- Vertical hollow shaft on which a camera arm swivels ±90°.
- Datum: its top face, on which the arm's foot sits; depths are measured down from there.
- Foot: a 30 mm spigot 3 deep, and four M5 screws on a 42 circle. Under the spigot lies a 30 mm guide disc, 6 thick.
- Shaft seal for 55 mm: depth 4 to 12.
- Angular contact bearings 40 x 62 x 12: depth 16 to 28 and 80 to 92. The upper is fixed; a nut sets the pair.
- Clutch hub, bore 40, with a 5 x 5 x 20 key: depth 92 to 153. Under it goes an M35 x 1.5 lock nut, 8 high.
- Four 4 mm hoses, four leads up to 3 mm and a 6 mm tube pass through and twist with it.
- Loads: 57 N m tipping, 15 N m torque.
- One per arm, 50 a year.

The hoses decide the size. They lie in a ring round the tube, so I bore 25 through and leave a 40 mm outside for the bearings. Stress is then no concern: 57 N m on a 40/25 section is 11 MPa.

It is turned from 7075, with both bearing seats finished in one chucking so that they run true to each other. The upper seat is 0.01 over 40 and holds its ring. The lower is 0.01 under, so the ring can slide as the nut draws up hub and bearing.

A 46 mm shoulder backs the upper ring. Above it the head is 55 in diameter for the seal, which also leaves room for the four M5 threads. A 30 mm counterbore 9 deep takes the guide disc and then centres the foot's spigot. The keyway is 3 deep, and a relief ends the M35 thread.

The model, in build123d:

```python
"""Spindle. z runs up from its lower end, so the top face, the brief's datum, is at 163; constants over 100 are heights above the housing's underside."""

import math
from build123d import *

RUN = 0.03  # off the shaft, for a running or locating fit
SEAT = 0.01  # on the shaft under a fixed inner ring (k5), off it under one that its nut draws up (g5)
LEAD_IN = 0.5
DECK_TOP = 290
SPINDLE_D, SPINDLE_BORE, SPINDLE_HEAD, SPINDLE_THREAD = 40, 25, 55, 35
SPINDLE_END, SPINDLE_TOP, NUT_SEAT = 129, DECK_TOP + 2, 10.5
SWIVEL_BEARING_W = 12
SWIVEL_BEARING_Z = (200, 264)
FOOT_PCD, FOOT_PILOT, FOOT_SPIGOT, GUIDE_T = 42, 30, 3, 6
SWIVEL_KEY = 5
SWIVEL_KEY_L = 20
SWIVEL_KEY_Z = 169
KEY_SEAT = 3
PITCH = {3: 0.5, 4: 0.7, 5: 0.8, 6: 1, 8: 1, 10: 1.5, 12: 1}  # M8 and M12 are fine threads
TAP_DEPTH = {3: 7, 4: 8.5, 5: 9.5, 6: 10}  # where nothing else is said
DOWN = (Align.CENTER, Align.CENTER, Align.MAX)


def polar(radius, angle, centre=(0, 0)):
    return centre[0] + radius * math.cos(math.radians(angle)), centre[1] + radius * math.sin(math.radians(angle))


def bolt_circle(diameter, count, start=0):
    return [polar(diameter / 2, start + 360 * k / count) for k in range(count)]


def tapped(size, depth=None):
    """A blind tapped hole at each of the current locations, drilled two pitches deeper than its thread."""
    depth = depth or TAP_DEPTH[size]
    Cylinder(size / 2, depth, align=DOWN, mode=Mode.SUBTRACT)
    Cylinder((size - PITCH[size]) / 2, depth + 2 * PITCH[size], align=DOWN, mode=Mode.SUBTRACT)


def half_section(*corners):
    """The sketch of a turned piece from (diameter, z) corners; a third figure chamfers the corner, or rounds it if negative."""
    points = [(corner[0] / 2, corner[1]) for corner in corners]
    with BuildSketch(Plane.XZ) as section:
        Polygon(*points, align=None)
        for point, corner in zip(points, corners):
            if len(corner) > 2:
                vertex = section.vertices().sort_by_distance(point)[0]
                chamfer(vertex, corner[2]) if corner[2] > 0 else fillet(vertex, -corner[2])
    return section.sketch


FOOT_BOLTS = bolt_circle(FOOT_PCD, 4, 45)

lower, upper, top = SWIVEL_BEARING_Z[0] - SPINDLE_END, SWIVEL_BEARING_Z[1] + SWIVEL_BEARING_W - SPINDLE_END, SPINDLE_TOP - SPINDLE_END
with BuildPart() as spindle:
    revolve(half_section((SPINDLE_BORE, 0, 1), (SPINDLE_THREAD, 0, 1), (SPINDLE_THREAD, NUT_SEAT), (32.6, NUT_SEAT), (32.6, NUT_SEAT + 3), (SPINDLE_D - RUN, NUT_SEAT + 3, LEAD_IN), (SPINDLE_D - RUN, lower - 1),
                         (SPINDLE_D - SEAT, lower), (SPINDLE_D - SEAT, upper - SWIVEL_BEARING_W - 1), (SPINDLE_D + SEAT, upper - SWIVEL_BEARING_W), (SPINDLE_D + SEAT, upper),
                         (46, upper), (46, upper + 2), (SPINDLE_HEAD, upper + 2, 1), (SPINDLE_HEAD, top, 0.5), (FOOT_PILOT, top, LEAD_IN),
                         (FOOT_PILOT, top - FOOT_SPIGOT - GUIDE_T), (SPINDLE_BORE, top - FOOT_SPIGOT - GUIDE_T)), Axis.Z)
    with BuildSketch(Plane((0, SPINDLE_D / 2, SWIVEL_KEY_Z - SPINDLE_END), x_dir=(0, 0, 1), z_dir=(0, 1, 0))):
        SlotOverall(SWIVEL_KEY_L, SWIVEL_KEY)
    extrude(amount=-KEY_SEAT, mode=Mode.SUBTRACT)
    with Locations([(x, y, top) for x, y in FOOT_BOLTS]):
        tapped(5)

result = spindle.part
```
